Two gears of a shredder run in a splash-oiled room that is split at shaft height, and this piece is the front wall of the upper half, from the split up to 120 mm. It joins two upright plates: the inner one reaches 255 mm forward of the machine's middle, and the outer one, 35 mm thick, starts 70 mm farther out along the shafts and reaches 243 mm; a 6 mm roof plate meets its inside, 4 mm below the upper edge. The wall must hold oil, and in a jam up to 32 kN may pass through it from one plate to the other, up or down; 120 are needed a year.

The wall has to be oiltight and stiff in its own plane, which a plain plate welded along its edges does. It is laser cut from S235, 105 x 120 x 12 mm, with no openings.

Its inner end butts against the inner plate. Its outer end laps the full 35 mm edge of the outer plate, which sets the 105 mm length and gives that joint a long weld. At 12 mm thick it fills the step from 243 to 255 mm, so its outside is flush with the inner plate's edge.

If this wall alone took the jam, 32 kN on a 70 mm arm over a section modulus of 12 x 120² / 6 = 28,800 mm³ would give 78 MPa, well within S235.

The part in OpenSCAD (millimetres):

```openscad
// Upper gear cheek, lying on its inside face: X runs along the shafts from the middle of its length,
// Y up from the split, and Z forward from 243 mm off the machine's middle.

$fn = 96;

UPPER_H = 120;
WALL_X = 320;
END_FACE = 450;
END_PLATE_T = 35;
BULKHEAD_T = 25;
CHEEK_T = 12;
ROOM_L = END_FACE - END_PLATE_T - WALL_X - BULKHEAD_T;

reach = (ROOM_L + END_PLATE_T) / 2;

translate([-reach, 0, 0])
    cube([2 * reach, UPPER_H, CHEEK_T]);
```
